A heavy grill hood swings on two rear pivots and is partly balanced by two tension springs. On each side one part, fixed to the firebox's back, carries the pivot and the spring's lower end.

From the pivot axis:

- The firebox's flat back is 23 mm in front. Its rim is 24 mm below, with a 6 mm outside bend.
- The pivot screw's M10 thread passes through the part. The hood presses down there with about 500 N.
- The spring's pin, with an M12 thread, sits 90 mm behind and 326 mm below. The spring pulls up with 360 N, 32 mm to the side of the part's mid-plane.
- A nut on the hood, 21 mm across corners, moves in the part's plane on a 90 mm radius, from level behind the pivot to 70° below it.
- The closed hood's flat back is 20 mm in front. It crosses the part's plane and reaches down to 20 mm below, where it ends in a 4 mm outside bend. It swings up with the hood by 70°.

It stands outdoors beside a hot wall of mild steel. 600 a year.

I join both points in one flat plate. The spring pulls up on it and the hood presses down, so much of the force closes inside the plate and the wall takes the rest.

It is 5 mm mild steel, laser-cut, welded to the back and painted. Being flat, it serves both sides.

The spring pulls off-centre and twists the foot by 360 × 32 = 11.5 N m. Across the pin's hole 28 mm of steel remains, so the shear stress is 3 × 11,500 ÷ (28 × 5²) = 49 MPa.

Between the two ends the plate narrows to a spine that reaches at most 16 mm behind the pivot. With the hood open, the moving nut passes about 6 mm behind it.

In front, the plate makes room for the hood. With a square head and one straight edge down to the weld, it would overlap the closed hood's lower bend by about 0.1 mm, and the swinging hood would pass the head's front corner by only 0.5 mm. So that corner is cut off at 45°, which keeps it within 17 mm of the pivot, and the front edge runs from there to a corner 17 mm in front of the pivot and 26 mm below it, then out to the top of the weld. That leaves 3 mm.

The welded edge is about 325 mm long and starts 10 mm under the rim, below the bend. The holes are 10.3 and 12.3 mm.

CAD program (OpenSCAD, mm):

```openscad
// Hood lug.

$fn = 96;

PLATE = 5;
PLAY = 0.3;
BOX_D = 590;
HOOD_D = 596;
PIVOT_BACK = 20;
SPRING_EYE = [90, 0];
SPRING_SPAN = 326;
LUG_REACH = PIVOT_BACK + (HOOD_D - BOX_D) / 2;

SPRING_FOOT = [SPRING_EYE[0], SPRING_EYE[1] - SPRING_SPAN];

module outline(points, radius) {
    offset(r = -radius) offset(delta = radius)
        offset(r = radius) offset(delta = -radius)
            polygon(points);
}

// The front clears the hood by 3 mm, closed and swinging
module profile() {
    x = SPRING_FOOT[0];
    y = SPRING_FOOT[1];
    difference() {
        outline([
            [-LUG_REACH, y - 40],
            [x + 16, y - 14],
            [x + 16, y + 14],
            [10, y + 70],
            [16, 16],
            [-6, 16],
            [-16, 6],
            [-17, -26],
            [-LUG_REACH, -32]
        ], 6);
        circle(d = 10 + PLAY);
        translate(SPRING_FOOT) circle(d = 12 + PLAY);
    }
}

module lug() {
    linear_extrude(height = PLATE, center = true) profile();
}

lug();
```
